An electrics cabinet stands beside a robot's lift mast. This part closes it toward the mast and on top. Datum: front end wall's inner face (x), mast side (y, outward), tray (z).

- The end walls are 332 mm apart. The outer wall's face is at y 210 and ends at z 945; the roof is at z 1,000, with a 55 mm edge radius.
- The fixed column behind has M5 threads at x 223.5 and 283.5, z 55 and 890.
- A 10 kg panel hangs on four M5 points, x 45.5 and 283.5, z 130 and 810; the column has threads only at the rear pair.
- In front of the column a moving carriage passes 2 mm away.
- A mast shroud has an M5 thread at x 148.5, z 720.
- The stop button needs a 22.3 mm hole at x 216.5, y 136; a light cover stands on the roof.
- 100 a year.

Back and roof are one sheet, so the top edge beside the mast has no seam for paint to enter. It is 1.5 mm DC01, laser-cut and 332 mm wide. A tight bend turns it from the back into the roof, and a rolled 55 mm radius brings it down to the outer wall at z 945.

The fixings follow what stands behind them. Where the column is, 5.5 mm holes let screws pass into its threads, and the panel's rear pair goes through in the same way. In front there is only the moving carriage, 2 mm off, so a nut or screw head on that side would be hit. There the sheet has two 5 mm holes for press-in studs, which leave the mast side flat.

One more 5.5 mm hole serves the shroud, and the roof has the button's hole. The part is coated after it is welded to the cabinet's shell.

The model, in CadQuery:

```python
"""Control cabinet back.

The origin is the robot's middle, on the tray. The brief's datum lies at x -178.5, y -130, z 0, and its y runs toward -y here.
Heights among the constants count from the floor, 480 below the tray's top.
"""

import math
import cadquery as cq

HALF_W = 340
SHEET = 1.5  # covers
TRAY_TOP = 480
TOWER_FRONT, TOWER_REAR, MAST_HALF = -180, 155, 130
NEAR_TOP = 1480
ROOF_R = 55
BEND_R = 3
STOP_BUTTON = (38, -266)
BUTTON_HOLE = 22.3  # IEC 60947-5-1 panel hole
CABINET_SCREWS = [(x, z) for x in (45, 105) for z in (535, 1370)]  # into the column
SHROUD_SCREW = (-30, 1200)
PANEL_X = -14
PANEL_Z = 950
PANEL_HOLE_X, PANEL_HOLE_Y = 119, (-340, 340)
CLEARANCE = {3: 3.4, 4: 4.5, 5: 5.5, 6: 6.6, 8: 9, 10: 11}


def panel_fixings(x):
    return [(PANEL_X + x * PANEL_HOLE_X, PANEL_Z + z - TRAY_TOP) for z in PANEL_HOLE_Y]


def on_arc(center, radius, angle):
    a = math.radians(angle)
    return (center[0] + radius * math.cos(a), center[1] + radius * math.sin(a))


top = NEAR_TOP - TRAY_TOP
bend = (-MAST_HALF - BEND_R, top - BEND_R)
roof = (-HALF_W + ROOF_R, top - ROOF_R)

# The section of the bent sheet, in (y, z)
back = (
    cq.Workplane("YZ", origin=(TOWER_FRONT + SHEET, 0, 0))
    .moveTo(-MAST_HALF, 0)
    .lineTo(-MAST_HALF, bend[1])
    .threePointArc(on_arc(bend, BEND_R, 45), (bend[0], top))
    .lineTo(roof[0], top)
    .threePointArc(on_arc(roof, ROOF_R, 135), (-HALF_W, roof[1]))
    .lineTo(-HALF_W + SHEET, roof[1])
    .threePointArc(on_arc(roof, ROOF_R - SHEET, 135), (roof[0], top - SHEET))
    .lineTo(bend[0], top - SHEET)
    .threePointArc(on_arc(bend, BEND_R - SHEET, 45), (-MAST_HALF - SHEET, bend[1]))
    .lineTo(-MAST_HALF - SHEET, 0)
    .close()
    .extrude(TOWER_REAR - TOWER_FRONT - 2 * SHEET)
)

wall = cq.Workplane("XZ", origin=(0, -MAST_HALF, 0))
screws = [(x, z - TRAY_TOP) for x, z in [*CABINET_SCREWS, SHROUD_SCREW]]
back = back.cut(
    wall.pushPoints([*panel_fixings(1), *screws]).circle(CLEARANCE[5] / 2).extrude(SHEET)
)
back = back.cut(
    cq.Workplane("XZ", origin=(0, -MAST_HALF, 0))
    .pushPoints(panel_fixings(-1))
    .circle(5 / 2)
    .extrude(SHEET)
)  # press-in studs
back = back.cut(
    cq.Workplane("XY", origin=(0, 0, top - SHEET))
    .pushPoints([STOP_BUTTON])
    .circle(BUTTON_HOLE / 2)
    .extrude(SHEET)
)

result = back
```
